- The lid under a waterproof servo's electronics; it must survive immersion and come off for repair.
- Heights z from the servo's flat base, x from the output axis toward the motor; mm.
- Metal case above: seam z 3, outline 40.4 × 20.2 centred on x 10.1. Oval recess of 8.53 radius, end centres 20.2 apart, up to z 5.4; its first 1.04 is widened to 9.06 for a 0.8 sealing cord.
- Circuit board: underside z 4.6, held up by a foam pad 5 high when free.
- Motor, upright on x 19.2, y 0: 17 across down to z 4.7, then 15 across down to z 3.2. Its terminals reach down to z 1.7 at x 19.2, y ±6.2.
- Screws, all with 3.5 × 0.8 heads flush in the base: four of 2 mm at x −7.85 and 28.05, y ±7.85, with 2 × 0.5 O-rings; two M1.6 at x 6.8, y ±7.1, with 1.5 × 0.6 O-rings. The board is notched 3.8 wide at the M1.6 pair.
- 5,000 a year.

The terminals decide the floor: 1.3 mm thick, it stays 0.4 mm below them. Sinks, glands, posts and a lip on so thin a plate suit a moulding in PA6-GF30, parted at the rim.

The lip has a radius of 8.48 mm. It centres the lid in the case and squeezes the cord radially to 0.58 mm, so the seal doesn't depend on how tight the screws are.

The M1.6 screws lie inside that cord, so their heads must seal by themselves. Each presses its O-ring into a gland 0.45 mm deep, a quarter less than the cord. Sink and gland together would nearly pierce the floor, so a 4.8 mm boss backs them. Posts 3.4 mm wide pass the board's notches and end 0.1 mm short of the case; the rim therefore seats first.

At the corners the O-rings seal on the screws' shanks, in glands 2.8 mm wide. The foam pad is squeezed to 3.3 mm between floor and board.

The part in build123d (millimetres):

```python
"""Bottom cover."""

import math
from build123d import *

CASE_L, CASE_W, CORNER_R = 40.4, 20.2, 1.8
X_NEAR = -CASE_W / 2  # cable end
X_FAR = X_NEAR + CASE_L  # motor end
X_MID = X_NEAR + CASE_L / 2
OVAL_SPAN = CASE_L - CASE_W  # between the centres of the oval rooms and seals
Z_CASE = 3.0
DRAFT = 0.6
INNER_R = 0.5  # inside corners of the mouldings
SEAM_R = 8.77
SEAM_GAP = 0.58
PILOT_R = SEAM_R - SEAM_GAP / 2
SCREW_HOLE = 2.2
SINK_D = 3.6
SINK_H = 0.8
HEAD_GLAND_D = 2.8
HEAD_GLAND_H = 0.6
SCREW_INSET = 2.25
CORNER_SCREWS = [(x, s * (CASE_W / 2 - SCREW_INSET)) for x in (X_NEAR + SCREW_INSET, X_FAR - SCREW_INSET) for s in (-1, 1)]
SIDE_X, SIDE_Y = 6.8, 7.1
SIDE_SCREWS = [(SIDE_X, -SIDE_Y), (SIDE_X, SIDE_Y)]
SIDE_GLAND_D = 3.1
SIDE_GLAND_H = 0.45
SMALL_SCREW_HOLE = 1.8
LEAD_IN = 0.2
Z_BOARD = 4.6
BOARD_T = 0.8
Z_LEDGE = Z_BOARD + BOARD_T
BOTTOM_EDGE_R = 0.25
LID_FLOOR, LID_ROOM_R, LID_BOSS_D, Z_LIP = 1.3, 7.6, 4.8, Z_BOARD - 0.1
POST_W = 3.4
POST_RELIEF = 0.1


def level(z):
    return Plane.XY.offset(z)


def case_outline(z):
    with BuildSketch(level(z)) as outline:
        with Locations((X_MID, 0)):
            RectangleRounded(CASE_L, CASE_W, CORNER_R)
    return outline.sketch


def oval(z, radius, hollow=0):
    """The oval that rooms, pilots and seam rings follow; a band if it is hollow."""
    with BuildSketch(level(z)) as shape:
        with Locations((X_MID, 0)):
            SlotCenterToCenter(OVAL_SPAN, 2 * radius)
            if hollow:
                SlotCenterToCenter(OVAL_SPAN, 2 * hollow, mode=Mode.SUBTRACT)
    return shape.sketch


def oval_room(z_floor, z_mouth, radius):
    """A moulded room: drafted toward its mouth, and rounded at its floor."""
    with BuildPart() as room:
        extrude(oval(z_floor, radius), z_mouth - z_floor, taper=-DRAFT)
        fillet(room.edges().group_by(Axis.Z)[0 if z_mouth > z_floor else -1], INNER_R)
    return room.part


def discs(z, diameter, places=((0, 0),)):
    with BuildSketch(level(z)) as shape:
        with Locations(*places):
            Circle(diameter / 2)
    return shape.sketch


def side_slots(z, width):
    """A slot from each side screw outward through the wall."""
    with BuildSketch(level(z)) as shape:
        with Locations(*[(x, math.copysign(CASE_W / 2, y)) for x, y in SIDE_SCREWS]):
            SlotCenterToCenter(CASE_W - 2 * SIDE_Y, width, rotation=90)
    return shape.sketch


with BuildPart() as cover:
    extrude(case_outline(Z_CASE), -Z_CASE, taper=DRAFT)
    fillet(cover.edges().group_by(Axis.Z)[0], BOTTOM_EDGE_R)
    # The lip carries the seam ring and pilots in the middle case
    extrude(oval(Z_CASE, PILOT_R), Z_LIP - Z_CASE)
    chamfer(cover.edges().group_by(Axis.Z)[-1], LEAD_IN)
    add(oval_room(LID_FLOOR, Z_BOARD, LID_ROOM_R), mode=Mode.SUBTRACT)
    # Under the side screws two posts pass the board; they end short of the middle case, so that the rim seats
    with BuildSketch(level(LID_FLOOR)):
        with Locations(*SIDE_SCREWS):
            Circle(LID_BOSS_D / 2)
        add(oval(0, LID_ROOM_R + INNER_R), mode=Mode.INTERSECT)
    extrude(amount=Z_LIP - LID_FLOOR)
    with BuildSketch(level(Z_CASE)):
        add(side_slots(0, POST_W))
        add(oval(0, PILOT_R), mode=Mode.INTERSECT)
    extrude(amount=Z_LEDGE - POST_RELIEF - Z_CASE)
    # Screw holes, head sinks and O-ring glands
    extrude(discs(0, SINK_D, CORNER_SCREWS + SIDE_SCREWS), SINK_H, mode=Mode.SUBTRACT)
    extrude(discs(0, SCREW_HOLE, CORNER_SCREWS), Z_CASE, mode=Mode.SUBTRACT)
    extrude(discs(SINK_H, HEAD_GLAND_D, CORNER_SCREWS), HEAD_GLAND_H, mode=Mode.SUBTRACT)
    extrude(discs(0, SMALL_SCREW_HOLE, SIDE_SCREWS), Z_LEDGE, mode=Mode.SUBTRACT)
    extrude(discs(SINK_H, SIDE_GLAND_D, SIDE_SCREWS), SIDE_GLAND_H, mode=Mode.SUBTRACT)

result = cover.part
```
